The robot's emergency stop sits in its front cover, where luggage trolleys pass. I want a surround that shields the button, yet lets a palm strike it and fingers grip it to release it.

Datum: the cover's outer face, on the button's axis. The cover is 3 mm thick with a 54 mm hole, and leans 1°. The button is a standard 22 mm type: head 32 mm across, standing 16 mm above its mounting surface, thread 14 mm long behind it, with a nut 26 mm across flats and 4 mm thick. The surround is fitted from inside the cover. Two sensors behind the cover leave 33 mm radius free.

Allow 200 N for a hard strike. 3,000 a year, indoors, visible.

The button must be half hidden: sunk enough for trolleys to slide past, proud enough for a palm. I set its mounting floor 8 mm deep, so 8 mm of the 16 mm head stands out. The recess is 43.6 mm wide at the floor and widens outward, which leaves almost 6 mm round the head for fingertips.

It is a round cup in ABS, injection moulded and parted at its flange. The sloping walls release from the tool without slides. Pale like the cover, it would be wrong round an emergency stop: ISO 13850 asks for yellow behind the red button. So I have it moulded in yellow ABS, coloured right through, and a trolley's scratches stay yellow. The floor is 2.5 mm thick with a 22.4 mm hole; with the 4 mm nut it uses 6.5 mm of the thread.

The rim fills the cover's hole with 0.2 mm play all round. Behind the cover a flange of 63.6 mm diameter, 2 mm thick, is glued on, just inside the free radius. A strike pulls on this joint: 200 N over 887 mm² is 0.23 MPa, which is low for a structural adhesive.

CAD program (FreeCAD, mm):

```python
"""Button cup. The yellow ring round the stop button; z = 0 at the cover's outer face. Its floor takes a 22 mm operator."""

import FreeCAD as App
import Part
from FreeCAD import Vector

WALL = 3
CUP_D = 54
CUP_DEPTH = 8

lip, floor = CUP_D / 2 - 0.2, -CUP_DEPTH
outline = [(11.2, floor), (lip - 5, floor), (lip - 2.6, -0.6), (lip - 2, 0), (lip, 0), (lip, -WALL), (lip + 5, -WALL), (lip + 5, -WALL - 2),
           (lip - 1, -WALL - 2), (lip - 3, floor - 2.5), (11.2, floor - 2.5)]
points = [Vector(x, 0, z) for x, z in outline]
profile = Part.Face(Part.makePolygon(points + points[:1]))
part = profile.revolve(Vector(0, 0, 0), Vector(0, 0, 1), 360)

result = part  # moulded in yellow ABS, the background of an emergency stop
Part.show(result)
```
